This is the fixed half of a junction box that rides on a welding carriage; a separate hood closes its front and sides. Take the foot of its back, at mid-width, as datum. It stands on a plate with M6 threads at ±62 mm across, 80 and 150 mm forward. The hood is 176 mm wide inside, its four M5 screws sit ±60 mm across, 23 and 507 mm up, and foam gaskets 4 mm thick seal it against the open side edges. Grommets for 68 mm holes enter through the floor, 100 mm forward, and through the back, 105 mm up. Inside hang a circuit board (M3 screws 90 × 60 mm apart, centred 430 mm up) and a terminal rail (two M5 screws 140 mm apart, 290 mm up). There is room from −110 to 130 mm across and 665 mm upward. Stops reach 9 g, and IP54 is wanted. The builder needs 48 a year.

Everything fixed belongs on one piece, so the hood can come off without touching a cable. I bend back, floor and roof from a single 3 mm DC01 sheet: 170 mm wide, 170 deep and 530 high. A 32 mm lip at the front of floor and roof stiffens each edge and takes the hood's screws. The sides stay open, which gives hands free access to the terminals. The width leaves 3 mm a side, which squeezes the 4 mm gaskets by a quarter.

Metal on metal, hood and lips would let splashes creep in at the roof's seam, and the front would miss IP54. So the front of each lip gets a strip of 2 mm self-adhesive closed-cell foam, 25 mm wide, stuck on after coating and level with the lip's free edge. At each screw a plain M5 washer, 1 mm thick and gripped in a 9 mm hole in the foam, stops the hood when the strip is squeezed to 1 mm; without it the screws would crush the foam flat. The strip is 176 mm long, 3 mm past the lip at each end, so that it also covers the front edges of the side gaskets: it holds the hood 1 mm forward of them, and a shorter one would leave a gap at each corner. The hood's 8 mm screws, less its 2 mm sheet and that 1 mm, still reach 5 mm into the lip and its nuts. Like the side gaskets, the strips and washers are separate pieces, so the model below leaves them out.

At 9 g a 0.6 kg terminal rail pulls with only about 53 N, so the sheet is thick for its threads and grommets, not for load. M3 gets six turns in 3 mm and is tapped directly. M5 would get fewer than four, so the rail and hood positions have 6.4 mm holes for clinch nuts.

At 48 a year, laser and brake need no special tooling. The inside bend radius is 3 mm throughout, and the lips are bent first. Powder coat finishes it, with the M3 threads and the clinch nuts' seats masked. The back also stays bare under the terminal rail, whose earth clamp bonds the box.

CAD program (OpenSCAD, mm):

```openscad
// Box chassis. Back, floor and roof of the junction box, with a lip for the hood at each front edge.

$fn = 96;

M6_CLEAR = 6.6;
BOARD_TAP = 3;
BEND_R = 3;
SOLE_Z = -370;
SOLE_T = 25;
SOLE_TOP = SOLE_Z + SOLE_T;
CABLE_HOLE_Z = -240;
BOX_W = 176;
BOX_D = 170;
BOX_H = 530;
BOX_T = 3;
BOX_LIP = 32;  // its front takes a foam strip, 176 x 25 x 2, after coating
CLINCH_HOLE_D = 6.4;
BOX_INLET_Y = 100;
GROMMET_D = 68;
BOARD = [100, 70, 1.6];
BOARD_Z = 430;
TERMINALS_Z = 290;
eps = 0.01;

function corners(dx, dy, x = 0, y = 0) =
    [for (i = [-1, 1], j = [-1, 1]) [x + i * dx / 2, y + j * dy / 2]];

function row(pitch, count, y = 0) =
    [for (k = [0 : count - 1]) [(k - (count - 1) / 2) * pitch, y]];

BOX_POINTS = corners(124, 70, 0, -115);
BOARD_POINTS = corners(BOARD[0] - 10, BOARD[1] - 10);
TERMINAL_POINTS = row(140, 2);
HOOD_POINTS = corners(120, BOX_H - 2 * BOX_LIP + 18, 0, BOX_H / 2);

// Places a piece on an upright face that looks to the front, -y.
module facing_front(y, z = 0) {
    translate([0, y, z]) rotate([90, 0, 0]) children();
}

// Holes through the sheet, down from z = 0.
module drill(d, points = [[0, 0]]) {
    for (p = points)
        translate([p[0], p[1], -BOX_T - eps])
            cylinder(d = d, h = BOX_T + 2 * eps);
}

// Rectangle with rounded corners, inset from the outside of the box.
module outline(inset, r) {
    offset(r = r)
        translate([-BOX_D + inset + r, inset + r])
            square([BOX_D - 2 * (inset + r), BOX_H - 2 * (inset + r)]);
}

// Side view: x is the depth, y is the height.
module chassis_section(wall) {
    difference() {
        outline(0, BEND_R + BOX_T);
        outline(wall, BEND_R);
        // open front between the lips
        translate([-BOX_D - 1, BOX_LIP])
            square([wall + 2, BOX_H - 2 * BOX_LIP]);
    }
}

module chassis_holes() {
    // floor
    translate([0, 0, BOX_T]) {
        drill(M6_CLEAR, BOX_POINTS);
        translate([0, -BOX_INLET_Y, 0]) drill(GROMMET_D);
    }
    // back
    facing_front(-BOX_T, BOARD_Z) drill(BOARD_TAP, BOARD_POINTS);
    facing_front(-BOX_T, TERMINALS_Z) drill(CLINCH_HOLE_D, TERMINAL_POINTS);
    facing_front(-BOX_T, CABLE_HOLE_Z - SOLE_TOP) drill(GROMMET_D);
    // lips
    facing_front(-BOX_D) drill(CLINCH_HOLE_D, HOOD_POINTS);
}

difference() {
    rotate([90, 0, 90])
        linear_extrude(height = BOX_W - 2 * BEND_R, center = true)
            chassis_section(BOX_T);
    chassis_holes();
}
```
